A boat hull of 2 mm welded 5052 aluminium needs cross frames where the bridge to its twin is attached. Datum: centreline and deck top.
- Inside, the hull is 344 mm wide at 9 mm down, under a 3 mm deck flange. Its sides lean in 15° and meet a 20° vee bottom, with the keel 198 mm down.
- Two bridge bosses press on the flange close to each frame, 89 mm to one side and 150 mm to the other. Together they bring up to 290 N, up or down.
- A drive unit must pass along the centreline during fitting. It is 110 mm wide up to 55 mm below the deck, and 25 mm wide from there up to 35 mm below it.
- A cable loom hangs from the frame on an edge clip for 1 to 3 mm sheet.
- Bilge water must run freely along the keel.
- Long weld seams run along the hull's corners.
- Yearly need: 48.

The frame is a flat piece of 2 mm 5052, laser-cut and welded in, so it joins the plating without a change of alloy or thickness.

It is an upside-down U. The gap is 120 mm wide and open at the keel, which leaves 5 mm on each side of the drive unit and lets the bilge drain. It reaches up to 30 mm below the deck, leaving a beam 21 mm deep across the top. Both bosses, at 89 and 150 mm, lie outside the gap's 60 mm half width. Their load therefore runs down into the wings instead of bending the beam.

The beam's 2 mm lower edge takes the loom clip directly. The four outer corners are cut back 8 mm to clear the long seams. A 56 mm hole in each wing saves about 13 g.

The model, in FreeCAD:

```python
"""Frame, drawn flat: x runs across from the centreline, y up from the deck top, z through the sheet."""

import math
import FreeCAD as App
import Part
from FreeCAD import Vector

SKIN = 2  # hull plating
DECK_T = 4
FLANGE_T = 3
GASKET_SET = 2
FLANGE_TOP = -DECK_T - GASKET_SET
SHEER = FLANGE_TOP - FLANGE_T
FLARE = 15
DEADRISE = 20
KEEL = -198
ROOT_GAP = 0.04  # at the welded seams
SHEER_PLAN = (172, -262, -681, 290, 685, 80)
FRAME_ARCH = (120, -30)
FRAME_HOLE = 56
FRAME_HOLE_AT = (100, -65)


def tan(a):
    return math.tan(math.radians(a))


def bottom_z(x):
    """Height of the bottom's inner face."""
    return KEEL + abs(x) * tan(DEADRISE)


top = SHEER_PLAN[0] - ROOT_GAP
chine = (top - (SHEER - KEEL) * tan(FLARE)) / (1 - tan(FLARE) * tan(DEADRISE))

z0 = -SKIN / 2
corners = [
    Vector(0, KEEL, z0),
    Vector(chine, bottom_z(chine), z0),
    Vector(top, SHEER, z0),
    Vector(-top, SHEER, z0),
    Vector(-chine, bottom_z(chine), z0),
]
outline = []
for i, p in enumerate(corners):
    if abs(p.x) > 1:  # snipes clear the long seams
        for q in (corners[i - 1], corners[(i + 1) % len(corners)]):
            outline.append(p + (q - p).normalize() * 8)
    else:
        outline.append(p)
frame = Part.Face(Part.makePolygon(outline + [outline[0]])).extrude(Vector(0, 0, SKIN))

arch_h = -KEEL + 50
arch = Part.makeBox(FRAME_ARCH[0], arch_h, SKIN, Vector(-FRAME_ARCH[0] / 2, FRAME_ARCH[1] - arch_h, z0))
arch = arch.makeFillet(25, [e for e in arch.Edges if e.BoundBox.ZLength > SKIN / 2])
holes = [
    Part.makeCylinder(FRAME_HOLE / 2, SKIN, Vector(k * FRAME_HOLE_AT[0], FRAME_HOLE_AT[1], z0))
    for k in (-1, 1)
]
frame = frame.cut(arch)
for hole in holes:
    frame = frame.cut(hole)

result = frame.removeSplitter()
Part.show(result)
```
